We need 600 a year of the fitting at the inner end of a drone's folding arm, the same for front and rear on the right side. Take the joint face as x = 0 and the arm's axis as y = z = 0. A 25 mm carbon tube comes in from outside. It carries a 2.5 mm keying hole that sets the rotor's lean: 14 mm from the joint and -2.5 degrees in front, 22 mm and +2.5 degrees at the rear. The fuselage's fork opens 22.5 mm about a 6 mm hinge screw at (0, 20), which runs in bushes 8 mm outside with 1 mm flanges. A 5 mm thick hook pulls with up to 160 N on a 3 mm pin at (13, -18). Leads in a 10 mm conduit pass through the middle. The rotor pulls 50 N upward, 303 mm from the joint, and the arm folds up to 126 degrees.

The tube must be held against bending without drilling it heavily, so it is bonded. The bore is 25.2 mm and 38 mm deep. With 50 N x 277 mm = 13.9 N m at its middle, the edge pressure is 6 x 13,900 / (25 x 38²) = 2.3 MPa, low for epoxy.

Milled 6061-T6 gives the bore, knuckle and threads in true relation. The body is 1.9 mm thick just behind the lead-in at the tube's mouth, and its top and sides grow heavier toward the joint, where the moment grows. Its underside is flat, so the wall there stays 1.9 mm, and the hook's slot leaves 1.6 mm beside the bore. That is enough: even a plain ring of 29 x 25.2 mm would bear 50 N x 303 mm at 15 MPa, far below the alloy's yield of 240 MPa.

The knuckle is 20 mm high; with two bush flanges it leaves 0.5 mm in the fork. The metal above and below is cut back so that the fork's ears clear it through the fold.

Two M4 holes lean 2.5 degrees opposite ways. A dog-point screw in one keys the tube while the glue sets, and the other is the glue port, so one part serves front and rear. Two M4 set screws in the joint face adjust the open stop. A 5.4 mm slot admits the hook, and a 20 mm throat passes the leads.

The model, in build123d:

```python
"""Right arm socket."""

import functools
import math
from typing import NamedTuple
from build123d import *

TAP_DRILL = {2.5: 2.05, 3: 2.5, 4: 3.3, 5: 4.2}
RUN_OUT = 2.5  # drilled depth under a blind thread
LEAD_IN = 0.4
PIN_HOLE = 2.97
UP = (0, 0, 1)
DOWN = (0, 0, -1)
EAST = (1, 0, 0)
WEST = (-1, 0, 0)
AFT = (0, 1, 0)
SIDES = (1, -1)
ARM_D = 25
GLUE = 0.2
FRONT_ROTOR, REAR_ROTOR = (378, -288, 410), (321, 287, 368)
FRONT_SWEEP, REAR_SWEEP = -20, 36
FRONT_REACH, REAR_REACH = 303, 288  # joint face to rotor axis
REAR_FOLD = 126
CANT = 2.5  # each rotor leans about its arm, for yaw authority
HINGE_Y = 20
HINGE_R = 7.5
BUSH_D = 8
BUSH_FLANGE = 1
FORK_PLAY = 0.5
ROOT_TOP = 18
EAR_BOTTOM = -17
EAR_T = 6
ROOT_FRONT = -24
JOINT_GAP, SET_SCREWS, SET_THREAD = 0.2, [(-18, s * 9.5) for s in SIDES], 6  # the open stop, above and below the hook, set until it has no play
SOCKET_L, SOCKET_R, SOCKET_DEPTH, SOCKET_CONE, SOCKET_THROAT, SOCKET_GAP = 45, 14.5, 38, 21, 20, 1
FRONT_KEY_X, REAR_KEY_X = 14, 22  # a screw's dog enters the tube and sets the cant; the other hole is the glue port
LEVER_T = 5
LEVER_PLAY = 0.4
CATCH, CATCH_TOP, CATCH_SLOT, CATCH_FLOOR = (13, -18), 6, (-5, 28), -14.2
MOUNT_END = 21
MOUNT_TOP = 20
PIVOT_R = 21


class Arm(NamedTuple):
    name: str
    hand: int  # 1 on the right, -1 on the left
    rear: bool  # a rear arm is a front one upside down
    blade_angle: float  # where the propeller stands, from x

    @property
    def reach(self):
        return REAR_REACH if self.rear else FRONT_REACH

    @property
    def heading(self):
        sweep = REAR_SWEEP if self.rear else FRONT_SWEEP
        return sweep if self.hand > 0 else 180 - sweep

    @property
    def flip(self):
        return -1 if self.rear else 1

    @property
    def spin(self):
        """1 if the rotor turns anticlockwise, seen from above."""
        return -self.hand * self.flip

    @property
    def root(self):
        x, y, z = REAR_ROTOR if self.rear else FRONT_ROTOR
        return Pos(self.hand * x, y, z) * Rot(Z=self.heading) * Rot(X=180 * self.rear) * Pos(-self.reach, 0, 0)

    @property
    def tip(self):
        return self.root * Pos(self.reach, 0, 0) * Rot(X=CANT * self.spin)

    @property
    def housing(self):
        return self.tip * Location(Plane((MOUNT_END, 0, 0), x_dir=AFT, z_dir=EAST))

    @property
    def motor(self):
        return self.tip * Pos(Z=MOUNT_TOP)

    @property
    def rotor(self):
        return self.motor * Rot(Z=(self.blade_angle - self.heading) * self.flip)

    @property
    def pivots(self):
        return [self.rotor * Rot(Z=turn) * Pos(PIVOT_R, 0, 0) for turn in (0, 180)]

    def at(self, x, y, z=0):
        return self.root * Pos(x, self.hand * y, z)


ARMS = [Arm("front right", 1, False, 46), Arm("front left", -1, False, -43), Arm("rear right", 1, True, -42), Arm("rear left", -1, True, 41)]
FRONT, REAR = ARMS[:2], ARMS[2:]


def polar(r, angle, about=(0, 0)):
    return about[0] + r * math.cos(math.radians(angle)), about[1] + r * math.sin(math.radians(angle))


def outline(points, radius=0):
    """A face through (x, y) or (x, y, corner radius)."""
    if sum(a[0] * b[1] - a[1] * b[0] for a, b in zip(points, [*points[1:], points[0]])) < 0:
        points = points[::-1]
    corners, ends, edges = [Vector(*p[:2]) for p in points], [], []
    for k, (p, corner) in enumerate(zip(points, corners)):
        back, on = (corners[k - 1] - corner).normalized(), (corners[(k + 1) % len(points)] - corner).normalized()
        r, half = p[2] if len(p) > 2 else radius, math.radians(back.get_angle(on)) / 2
        ends.append((corner + back * (r / math.tan(half)), corner + on * (r / math.tan(half))))
        if r:
            edges.append(Edge.make_three_point_arc(ends[k][0], corner + (back + on).normalized() * (r / math.sin(half) - r), ends[k][1]))
        edges.append(k)
    runs = [(ends[k][1], ends[(k + 1) % len(ends)][0]) for k in range(len(ends))]
    return Face(Wire([Edge.make_line(*runs[e]) if isinstance(e, int) else e for e in edges]))


def rectangle(x0, x1, y0, y1, radius=0):
    return outline([(x0, y0), (x1, y0), (x1, y1), (x0, y1)], radius)


def prism(face, z0, z1, mode=Mode.ADD, plane=Plane.XY, taper=0):
    """Extrudes a face of the plane from z0 to z1 along its normal."""
    solid = extrude(face, abs(z1 - z0), taper=taper, mode=Mode.PRIVATE).solid()
    return add(plane * Pos(Z=z0) * (solid if z1 > z0 else solid.mirror(Plane.XY)), mode=mode)


def rod(at, way, d, length, mode=Mode.ADD, draft=0):
    """A round boss or hole from a point, or from each of a list; draft makes it narrower toward its far end."""
    with Locations(*(Plane(p, z_dir=way) for p in (at if isinstance(at, list) else [at]))):
        if draft:
            return Cone(d / 2, d / 2 - length * math.tan(math.radians(draft)), length, align=(Align.CENTER, Align.CENTER, Align.MIN), mode=mode)
        return Cylinder(d / 2, length, align=(Align.CENTER, Align.CENTER, Align.MIN), mode=mode)


def hole(at, way, d, depth, draft=0):
    rod(at, way, d, depth, Mode.SUBTRACT, draft)


def tapped(at, way, d, depth):
    """A blind thread and the drilled run-out beneath it."""
    hole(at, way, d, depth)
    hole(at, way, TAP_DRILL[d], depth + RUN_OUT)


def lead_in(at, way, d):
    hole(at, way, d + 2 * LEAD_IN, LEAD_IN, 45)


def turned(profile, mode=Mode.ADD, axis=Axis.Z):
    """Revolves (radius, height) points about z, or (length, radius) points about x."""
    return revolve(Plane.XZ * outline(profile), axis, mode=mode)


HINGE = (0, HINGE_Y)
KNUCKLE_Z = (EAR_BOTTOM + EAR_T + FORK_PLAY + BUSH_FLANGE, ROOT_TOP - EAR_T - FORK_PLAY - BUSH_FLANGE)
TUBE_KEYS = [(FRONT_KEY_X, CANT * FRONT[0].spin), (REAR_KEY_X, CANT * REAR[0].spin)]  # place and lean, in a right socket
FLANK = 90 - math.degrees(math.atan2(HINGE_Y - SOCKET_R, SOCKET_L) + math.asin(HINGE_R / math.hypot(SOCKET_L, HINGE_Y - SOCKET_R)))  # where the socket's flank leaves its knuckle
SLOT_HALF = (LEVER_T + LEVER_PLAY) / 2


@functools.cache
def arm_socket():
    lean = 180 - REAR_FOLD
    relief = (0, HINGE_Y - (HINGE_R + SOCKET_GAP) / math.cos(math.radians(lean)))
    with BuildPart() as socket:
        with BuildSketch(Plane.XY.offset(-SOCKET_R)) as body:
            add(outline([(JOINT_GAP, ROOT_FRONT), (SOCKET_L, -SOCKET_R), (SOCKET_L, SOCKET_R), polar(HINGE_R, FLANK, HINGE), (JOINT_GAP, HINGE_Y)]))
            with Locations(HINGE):
                Circle(HINGE_R)
            fillet(body.vertices().sort_by_distance((0, HINGE_Y - HINGE_R, 0))[0], 5.5)
        extrude(amount=SOCKET_R + ROOT_TOP)
        prism(outline([(HINGE_R, ROOT_TOP), (SOCKET_L, SOCKET_R), (SOCKET_L, ROOT_TOP)]), -40, 40, Mode.SUBTRACT, Plane.XZ)
        turned([(-10, 0), (SOCKET_L, 0), (SOCKET_L, SOCKET_R), (-10, SOCKET_R + (SOCKET_L + 10) * math.tan(math.radians(SOCKET_CONE)))], Mode.INTERSECT, Axis.X)
        for z0, z1 in ((KNUCKLE_Z[1], ROOT_TOP), (-SOCKET_R, KNUCKLE_Z[0])):
            prism(outline([polar(-5, lean, relief), polar(40, lean, relief), (-20, 40), (-20, 0)]), z0, z1, Mode.SUBTRACT)
        hole((SOCKET_L, 0, 0), WEST, ARM_D + GLUE, SOCKET_DEPTH)
        lead_in((SOCKET_L, 0, 0), WEST, ARM_D + GLUE)
        hole((SOCKET_L, 0, 0), WEST, SOCKET_THROAT, SOCKET_L + 2)
        hole((*HINGE, ROOT_TOP), DOWN, BUSH_D, 40)
        prism(rectangle(*CATCH_SLOT, -SLOT_HALF, SLOT_HALF, SLOT_HALF - 0.1), -CATCH_FLOOR, 40, Mode.SUBTRACT, Plane.XZ)
        hole((*CATCH, -SOCKET_R), UP, PIN_HOLE, SOCKET_R + CATCH_TOP + 2)
        tapped([(JOINT_GAP, y, z) for y, z in SET_SCREWS], EAST, 4, SET_THREAD)
        for x, cant in TUBE_KEYS:
            hole((x, 0, 0), (0, *polar(1, 90 + cant)), 4, ROOT_TOP)
    return socket.part


part = arm_socket()
hand = 1

result = part if hand > 0 else mirror(part, Plane.XZ)
```
